A throttle needle in a cylinder cap is set by hand. It must never be screwed right out, as air at 15 bar would eject it. This part prevents that.

Depths run down from the cap's top face, on the needle's axis:
- Cap, aluminium: M9x0.75 to 5 mm, bore 8.2 mm to 6.2 mm, then a 45° cone down to a 7 mm bore at 6.8 mm.
- Needle: neck 5.8 mm across, with a shoulder of 6.9 mm below it. Fully open, its top is level with the cap and the shoulder is at 6.8 mm. Closed, it is 2.25 mm lower.
- The needle is fitted first and is turned with a 4 mm key from above.
- Nothing may stand above the cap. Damp air, -20 to +80 °C.
- 40,000 a year.

The needle has to turn inside the stop, so the stop is a threaded ring round its neck. The hole is 6 mm, which leaves 0.1 mm all round the neck and a 0.45 mm step over the shoulder. Air at 15 bar pushes on the 7 mm bore with 58 N, or about 6 MPa on that step.

The ring is 6.8 mm long and ends in a 45° cone that seats in the cap's. The cone sets its height, so its top is flush and the needle stops exactly when level. It also gives the thread something to tighten against, and threadlocker then fixes it.

The M9x0.75 thread is 3.5 mm long; below it the ring narrows to 7.9 mm and clears the bore. A slot across the top, 1.5 mm wide and 1 mm deep, takes a screwdriver while the needle sits 2.25 mm down on its seat.

I turn it from stainless 303, which cuts freely and resists the damp, then mill the slot.

The model, in build123d:

```python
"""Needle retainer. A threaded ring over the needle's shoulder, screwed down on its cone with high-strength threadlocker, so that the needle can't be screwed out."""

from build123d import *

LEAD = 0.5  # chamfer at the top of the thread
RETAINER_THREAD = 9  # M9 x 0.75
RETAINER_THREAD_L = 3.5
RETAINER_CORE = 8.2
RETAINER_CORE_DEPTH = 6.2
RETAINER_NOSE_D = 7.9
RETAINER_HOLE_D = 6
RETAINER_SLOT = (1.5, 1)  # wide and deep; a screwdriver enters it while the needle is on its seat
NEEDLE_BORE_D = 7
RETAINER_T = RETAINER_CORE_DEPTH + (RETAINER_CORE - NEEDLE_BORE_D) / 2
DOWN = (Align.CENTER, Align.CENTER, Align.MAX)


def half_section(points, rounds=()):
    """A section to revolve about Z, through (radius, z) points; rounds are (point number, radius)."""
    with BuildSketch(Plane.XZ, mode=Mode.PRIVATE) as section:
        with BuildLine():
            Polyline(*points, close=True)
        make_face()
        for k, radius in rounds:
            fillet(section.vertices().sort_by_distance((*points[k], 0))[0], radius)
    return section.sketch


hole, thread, nose, foot = RETAINER_HOLE_D / 2, RETAINER_THREAD / 2, RETAINER_NOSE_D / 2, NEEDLE_BORE_D / 2
with BuildPart() as ring:
    revolve(half_section([(hole, 0), (thread - LEAD, 0), (thread, -LEAD), (thread, -RETAINER_THREAD_L), (nose, nose - thread - RETAINER_THREAD_L),
                          (nose, nose - foot - RETAINER_T), (foot, -RETAINER_T), (hole, -RETAINER_T)]))
    Box(RETAINER_THREAD, *RETAINER_SLOT, align=DOWN, mode=Mode.SUBTRACT)

result = ring.part
```
